A 4.3 kg battery pack, 215 long, 80 wide and 155 high with 4 mm edge radii, stands across a robot's deck. Give it a seat that keeps its foot from sliding forward or back. Take the pack's full weight, 42 N, as the side load.

Measured from the pack's centre, the deck has M5 threads at 126 to each side. It also has an opening of 180 × 56 right under the pack. A strap over the pack ends in two feet, 30 wide, which reach out to 137 and share those M5 screws; it holds the pack down and endways. Other units begin 50 behind the pack's centreline. Ahead of it, a rib of the front cover, 5 high, comes down on the deck and reaches to within 43 of that line. The technician changes the pack from the front. Yearly number: 100.

The seat has to bridge the deck's opening and stop the pack in one direction only, since the strap does the rest. A channel does both with two bends, so I cut and fold it from 2 mm 5052-H32, which bends without cracking at an inside radius of 2 mm.

The walls are 81 mm apart, which leaves 0.5 mm on each side of the pack. They stand 22 mm high, enough to hold its foot while it still lifts out easily. The pack's 4 mm edges clear the bend. With the whole 42 N near a wall's top, the bend sees about 6 MPa.

The channel is 276 mm long, so the strap's feet lie inside it, and one 5.5 mm hole at each end lets the same screw hold strap and tray. Its outside is 85 mm wide and stays 7.5 mm clear of the units behind. The rib in front is only 0.5 mm away, so the tray is pushed back in its holes, which gives 0.25 mm more, before the screws are tightened.

The model, in CadQuery:

```python
"""Battery tray."""

import cadquery as cq

BATTERY = (215, 80, 155)
STRAP_X = 126
TRAY_T = 2
CLEAR = {3: 3.4, 4: 4.5, 5: 5.5, 6: 6.6, 8: 9}
LOW = (True, True, False)


def folded(inside, height, width, t):
    """A channel along y, bent up at both sides with an inside radius of its thickness."""
    outer = (
        cq.Workplane("XY")
        .box(inside + 2 * t, width, height, centered=LOW)
        .faces("<Z").edges("|Y").fillet(2 * t)
    )
    inner = (
        cq.Workplane("XY", origin=(0, 0, t))
        .box(inside, width, height - t, centered=LOW)
        .faces("<Z").edges("|Y").fillet(t)
    )
    return outer.cut(inner)


TRAY_W = 2 * STRAP_X + 24


def make_battery_tray():
    tray = folded(BATTERY[1] + 1, 22, TRAY_W, TRAY_T)
    holes = (
        cq.Workplane("XY")
        .pushPoints([(0, s * STRAP_X) for s in (-1, 1)])
        .circle(CLEAR[5] / 2)
        .extrude(TRAY_T)
    )
    return tray.cut(holes)


result = make_battery_tray()
```
